- Two of these stand upright, 22.5 mm apart, in a quadcopter's nose. They hold a tilting camera and shield its lens from the side.
- Coordinates in side view: y fore and aft, nose negative; h above the deck.
- Deck slot: centred at y = −31, h = 0.
- Roof slot: centred at y = −36.8, h = 28.
- Both slots are 5.8 × 1.8 mm, round-ended, through 2 mm sheet. The roof is screwed down onto posts 28.0 mm tall, just behind.
- Camera pivot: M2 screw at y = −37.8, h = 14. A second M2 screw sits 6.5 mm above it when the camera is level.
- Tilt: from level to at least 70° up.
- The camera must not shake in flight.
- Sheet stock may run 0.2 mm over its nominal thickness.
- Room: y from −52 to −20.
- Output: 2,000 a year, one pattern for both sides.

The slots set the thickness. Sheet of 1.5 mm that arrives at 1.7 mm still enters a 1.8 mm slot, so I rout the plate from 1.5 mm carbon and epoxy laminate. The tabs are 4.4 mm long, which clears the slots' round ends even in the thickest sheet.

That fit leaves play, so the tabs only locate. The shoulders do the holding: they stand 28.1 mm apart, 0.1 mm more than the posts, and the roof springs down onto them. Small round reliefs beside each tab let the shoulders seat flat. One set-up cuts both shoulders, which keeps the 28.1 mm true. The posts vary too, and one that is 0.1 mm too long leaves no grip, so gauge the posts against the plates before fitting them. The grip is still to be tested.

The pivot hole is 2.2 mm. Around it runs an arc slot of 6.5 mm radius, from straight above the pivot to 80° further back, for the locking screw.

The front edge runs from y = −37.3 at the deck out to −51.5, and back to −49 at the roof, to cover the side of the lens. It is upright from h = 6.3 to 22.3, because a level lens 15 mm across fills h = 6.5 to 21.5. There it stands 13.7 mm ahead of the pivot's centre. A hollow edge only 3.4 mm ahead would leave 10.3 mm of a lens that long bare. The last 0.5 mm of the room is kept for the tabs' play in their slots.

The cover has a limit. Tilted part way, the lower rim of a lens that reaches 13.7 mm swings up to 1.9 mm past the edge; one that reaches no more than 11.4 mm stays covered at every tilt. So measure the lens from the camera's pivot. With a much shorter one, check that the plates stay out of the picture. Ahead of the pivot hole there is 12.6 mm of sheet.

CAD program (FreeCAD, mm):

```python
"""Camera plate. Lies flat: its x is the frame's y, its y the height over the deck."""

import FreeCAD as App
import Part
from FreeCAD import Vector
import math

CAMERA_T = 1.5
STANDOFF_L = 28
CAMERA_NIP = 0.1  # taller than the posts: the roof, screwed down onto them, springs onto the shoulders and clamps each plate
CAMERA_H = STANDOFF_L + CAMERA_NIP  # over the shoulders
TAB_L = 4.4
TAB_H = 2
TOP_TAB_Y = -36.8
FOOT_TAB_Y = -31
RELIEF_R = 0.8  # lets the shoulders seat beside each tab
CAMERA_FRONT = [(-37.3, 0), (-51.5, 4), (-51.5, 23), (-49, CAMERA_H)]  # y, height over the deck; upright beside a level 15 mm lens
CAMERA_BACK = [(-30.5, CAMERA_H), (-25, 19), (-25, 0)]
CAMERA_R, CAMERA_BLEND_R = 0.5, 3
PIVOT, M2_CLEAR = (-37.8, STANDOFF_L / 2), 2.2  # M2 pivot screw; at full tilt a 15 mm lens stands in an opening of the roof, between the two camera plates
TILT_RANGE, TILT_SLOT_R, LOCK_ANGLE = 80, 6.5, 90  # arc slot for an M2 lock screw that stands over the pivot when the camera is level

UP = Vector(0, 0, 1)


def tab_outline(x, y, side):
    """Points and edges of a tab with its two reliefs, counterclockwise; side is 1 at the foot, -1 at the top."""
    a, r = side * TAB_L / 2, side * RELIEF_R
    start, end = Vector(x - a - 2 * r, y, 0), Vector(x + a + 2 * r, y, 0)
    points = [
        Vector(x - a, y, 0),
        Vector(x - a, y - side * TAB_H, 0),
        Vector(x + a, y - side * TAB_H, 0),
        Vector(x + a, y, 0),
    ]
    edges = [Part.Arc(start, Vector(x - a - r, y + r, 0), points[0]).toShape()]
    edges += Part.makePolygon(points).Edges
    edges.append(Part.Arc(points[-1], Vector(x + a + r, y + r, 0), end).toShape())
    return start, edges, end


def upright_edges(shape, corners):
    middles = [Vector(x, y, CAMERA_T / 2) for x, y in corners]
    return [e for e in shape.Edges if any(e.CenterOfMass.distanceToPoint(m) < 1e-3 for m in middles)]


foot_start, foot, foot_end = tab_outline(FOOT_TAB_Y, 0, 1)
top_start, top, top_end = tab_outline(TOP_TAB_Y, CAMERA_H, -1)
back = Part.makePolygon([foot_end] + [Vector(x, y, 0) for x, y in CAMERA_BACK[::-1]] + [top_start])
front = Part.makePolygon([top_end] + [Vector(x, y, 0) for x, y in CAMERA_FRONT[::-1]] + [foot_start])
side = Part.Face(Part.Wire(foot + back.Edges + top + front.Edges))
plate = side.extrude(UP * CAMERA_T)

corners = CAMERA_FRONT + CAMERA_BACK
blended = [c for c in corners if 0 < c[1] < CAMERA_H]
small = [c for c in corners if c not in blended]
for x, y in [(FOOT_TAB_Y, -TAB_H), (TOP_TAB_Y, CAMERA_H + TAB_H)]:
    small += [(x - TAB_L / 2, y), (x + TAB_L / 2, y)]
plate = plate.makeFillet(CAMERA_BLEND_R, upright_edges(plate, blended))
plate = plate.makeFillet(CAMERA_R, upright_edges(plate, small))

pivot = Vector(*PIVOT, 0)
slot_r = M2_CLEAR / 2
first, last = LOCK_ANGLE - TILT_RANGE, LOCK_ANGLE
first_center, last_center = [
    pivot + Vector(math.cos(math.radians(a)), math.sin(math.radians(a)), 0) * TILT_SLOT_R for a in (first, last)
]
slot = Part.Face(Part.Wire([
    Part.makeCircle(TILT_SLOT_R + slot_r, pivot, UP, first, last),
    Part.makeCircle(slot_r, last_center, UP, last, last + 180),
    Part.makeCircle(TILT_SLOT_R - slot_r, pivot, UP, first, last),
    Part.makeCircle(slot_r, first_center, UP, first + 180, first + 360),
])).extrude(UP * CAMERA_T)
hole = Part.makeCylinder(M2_CLEAR / 2, CAMERA_T, pivot)

result = plate.cut(slot).cut(hole)
Part.show(result)
```
